Eight of these beams are needed a year, two beside each cylinder foot of a barge platform. In an accident, when a stop or a loss of power locks the platform and it rolls with the barge, a cylinder can pull upward with 5.6 MN on two lugs, and each beam takes half of that from its lug out to the foundation's rails. The rails' inner faces are parallel, 2,038 mm apart and 500 high from the barge's deck, with edges rounded by 32. The lug crosses between them at 30° from square, with a foot 1,100 long centred on the pin; the beam lies along its outer face, where the slant puts the pin 179 to one side of the beam's middle. The base plate's top is 90 above the barge. Two gussets that brace the lug stand on the beam, 320 either side of the pin. The place is wet with salt water.

Half the pull is 2.8 MN. As the pin is off the middle, the nearer end carries 1.6 and the farther one 1.2. From the lug's foot to the farther rail is 0.81 m, which gives 0.96 MN m if the ends are taken as hinged. A hollow section of 250 × 400 × 25 in S355 carries it at about 343 MPa, only just under the 345 at which a wall this thick yields. With the twist on top its edges may yield in spots, but the whole section gives way only at some 1.2 MN m; beside the lug, the lug's own plate helps. I accept that only because so high a pull is an accident; after one, the beam and its welds must be inspected for bends and cracks.

Standing on the base plate, 400 of height ends at 490, just below the rails' top, so the ends can be welded all round; along the upper edge the weld has to fill some 9 mm, where the rail is rounded. I chose a closed section because the lug pulls on one side only and twists the beam. It is sawn to 2,353 long with both ends mitred at 30°, to meet the rails flat. Paint follows the welding.

CAD program (FreeCAD, mm):

```python
"""Foot girder. X runs along its axis from one rail's face to the other's; Z points up from mid-height, 290 above the barge."""

import math
import FreeCAD as App
import Part
from FreeCAD import Vector


def cos(degrees):
    return math.cos(math.radians(degrees))


def tan(degrees):
    return math.tan(math.radians(degrees))


V_ANGLE = 30  # the lug's slant from square to the rails, and so both mitres
FOUNDATION_W = 2438
POST = 200
WIDE_FLAT = 1000
LARGEST_CORNER = 60  # of hot-finished hollow sections
INSIDE_X = FOUNDATION_W / 2 - POST
FOOT_GIRDER = (250, 400, 25)


def rounded_bar(w, h, radius, length):
    bar = Part.makeBox(length + 2 * WIDE_FLAT, w, h, Vector(-WIDE_FLAT, -w / 2, -h / 2))
    long_edges = [e for e in bar.Edges if e.BoundBox.XLength > length]
    return bar.makeFillet(radius, long_edges)


def sawn(bar, w, h, length, start=0, end=0):
    # the space between the two saw cuts, wider and taller than the bar
    outline = Part.makePolygon([
        Vector(-w * tan(start), -w, -h),
        Vector(length - w * tan(end), -w, -h),
        Vector(length + w * tan(end), w, -h),
        Vector(w * tan(start), w, -h),
        Vector(-w * tan(start), -w, -h),
    ])
    return bar.common(Part.Face(outline).extrude(Vector(0, 0, 2 * h)))


def hollow(w, h, wall, length, start=0, end=0):
    radius = min(2 * wall, LARGEST_CORNER)
    outside = rounded_bar(w, h, radius, length)
    inside = rounded_bar(w - 2 * wall, h - 2 * wall, radius - wall, length)
    return sawn(outside.cut(inside), w, h, length, start, end)


def make_foot_girder():  # lies along a lug and takes the cylinder's pull out to the bottom rails
    return hollow(*FOOT_GIRDER, 2 * INSIDE_X / cos(V_ANGLE), V_ANGLE, V_ANGLE)


result = make_foot_girder()
Part.show(result)
```
